The upper run of a robot's rubber track sags between its idler and a top roller, and must not drop on to the frame. Design a support for it, one for each track, 300 a year.

Datum: the track's centreline, and the inner face of the taut belt, which runs straight and rises 9.9° to the rear. The frame plate's outer face is 28 mm outboard of the centreline, and its top edge lies 28 mm below the belt. It has two M4 threads, 100 mm apart along the belt's direction and 38 mm below it. Teeth on the belt, 24 mm high, reach out to 30 mm from the centreline at the belt's face and to 18 mm at their tips, at a pitch of 36.5; the belt's edge is at 74 mm.

The support should start to carry at 8 mm of sag and stay clear of the taut belt. The run weighs about 25 N. Wet grit rubs between the two.

The belt is smooth only outboard of its teeth, so the support reaches out from the frame plate on that side. An angle does it: one leg on the plate, one shelf under the belt. It is laser-cut from 3 mm stainless 304 and bent once. Grit would rub any paint off the shelf, and bare stainless doesn't mind.

The shelf reaches 40 mm out from the plate, to 68 mm from the centreline, 6 mm inside the belt's edge. The bend has a 4 mm inside radius, so 7 mm outside, which rounds the corner nearest to the teeth. It is 140 mm long, so nearly four links lie on it at once.

The leg reaches 39 mm down, with two 4.5 mm holes 100 mm apart and 30 mm below the shelf, which puts the shelf at 8 mm of sag. Even with the whole 25 N at its outer edge, the bend sees 25 × 37 / 210 = 4.4 MPa.

The belt drags over both ends of the shelf, where square laser-cut edges would shave the rubber. Their upper edges are therefore rounded to a radius of 1 mm, round the bend too and on down the leg's back, so each can be ground in one pass while the blank is still flat.

The part in CadQuery (millimetres):

```python
"""Track guide. Keeps the upper run from sagging on to the frame.

x runs along the belt from the guide's middle, y up from the shelf's top, which is 8 below the taut belt,
and z outward from the frame plate's outer face, which is 28 from the track's centreline.
"""

import cadquery as cq

GUIDE_LONG = 140
GUIDE_T = 3
GUIDE_SCREWS = 100
GUIDE_SCREW_DROP = 30
GUIDE_EDGE_R = 1  # on the ends, so that they don't shave the belt
CLEAR = {3: 3.4, 4: 4.5, 5: 5.5, 6: 6.6, 8: 9}

LEG = GUIDE_SCREW_DROP + 9
SHELF = 40
BEND_R = 4  # inside the bend
BEND_OUTER_R = BEND_R + GUIDE_T

guide = (
    cq.Workplane("YZ")
    .moveTo(-LEG, 0)
    .lineTo(-BEND_OUTER_R, 0)
    .tangentArcPoint((BEND_OUTER_R, BEND_OUTER_R))
    .lineTo(0, SHELF)
    .lineTo(-GUIDE_T, SHELF)
    .lineTo(-GUIDE_T, BEND_OUTER_R)
    .tangentArcPoint((-BEND_R, -BEND_R))
    .lineTo(-LEG, GUIDE_T)
    .close()
    .extrude(GUIDE_LONG / 2, both=True)
)

guide = (
    guide.copyWorkplane(cq.Workplane("XY", origin=(0, 0, GUIDE_T)))
    .pushPoints([(s * GUIDE_SCREWS / 2, -GUIDE_SCREW_DROP) for s in (-1, 1)])
    .hole(CLEAR[4])
)

# from the shelf's top, the rounding runs on round the bend and down the leg's back
guide = guide.faces(">Y").edges("|Z").fillet(GUIDE_EDGE_R)

result = guide
```
